The grid of an ion gauge is an open winding of 0.2 mm wire that cannot hold itself up. Two identical supports, crossed at right angles, carry it from one end; that makes 3,000 a year.

Measure from the lower edge of a nickel band, 19.2 mm in bore and 4.5 high, which holds the supports from outside. The winding lies round them from 9.2 to 50.9 mm, welded at every crossing. At the far end, above the winding, the pair must also carry flat rings up to 16 mm across, centred on the axis. Nothing may pass 55 mm. A collector wire on the axis ends at 48 mm and needs 1 mm of clearance.

The supports should block little of the electrons' path. They reach about 1,000 °C in ultra-high vacuum, with the gauge in any position.

I bend each support as a square hairpin, so one wire gives two uprights and a bar across the far end. Two of them crossed give four uprights for the winding, and their bars hold the rings between them.

The wire is tantalum, which bears the heat and stays ductile after dozens of welds. At 0.4 mm, four uprights cover under 3% of the circumference.

The uprights' middles lie at a radius of 9.4 mm, so their outer sides touch the band's bore. They are 51 mm long. Set one wire-and-ring step apart, the two bars lie at about 51.5 and 52 mm, above the winding and over 3 mm from the collector's tip. At least 3.5 mm of each upright then remains in the band for welding.

The corners have an inside radius of 0.4 mm, one wire, which keeps the uprights straight along the whole winding.

CAD program (CadQuery, mm):

```python
"""Stay, with its origin in the middle of the bar and its uprights pointing down.

CAGE_Z (the upper bar's middle) and BAND_Z (the band's lower edge) are heights from the gauge's flange face.
"""

import cadquery as cq

STAY_R, STAY_WIRE, STAY_BEND, CAGE_Z = 9.4, 0.4, 0.6, 74
BAND_Z = 22
STAY_H = CAGE_Z - BAND_Z - 1

path = (
    cq.Workplane("XZ")
    .moveTo(STAY_R, -STAY_H)
    .lineTo(STAY_R, -STAY_BEND)
    .tangentArcPoint((STAY_R - STAY_BEND, 0), relative=False)
    .lineTo(-STAY_R + STAY_BEND, 0)
    .tangentArcPoint((-STAY_R, -STAY_BEND), relative=False)
    .lineTo(-STAY_R, -STAY_H)
)

wire = (
    cq.Workplane("XY", origin=(STAY_R, 0, -STAY_H))
    .circle(STAY_WIRE / 2)
    .sweep(path)
)

result = wire
```
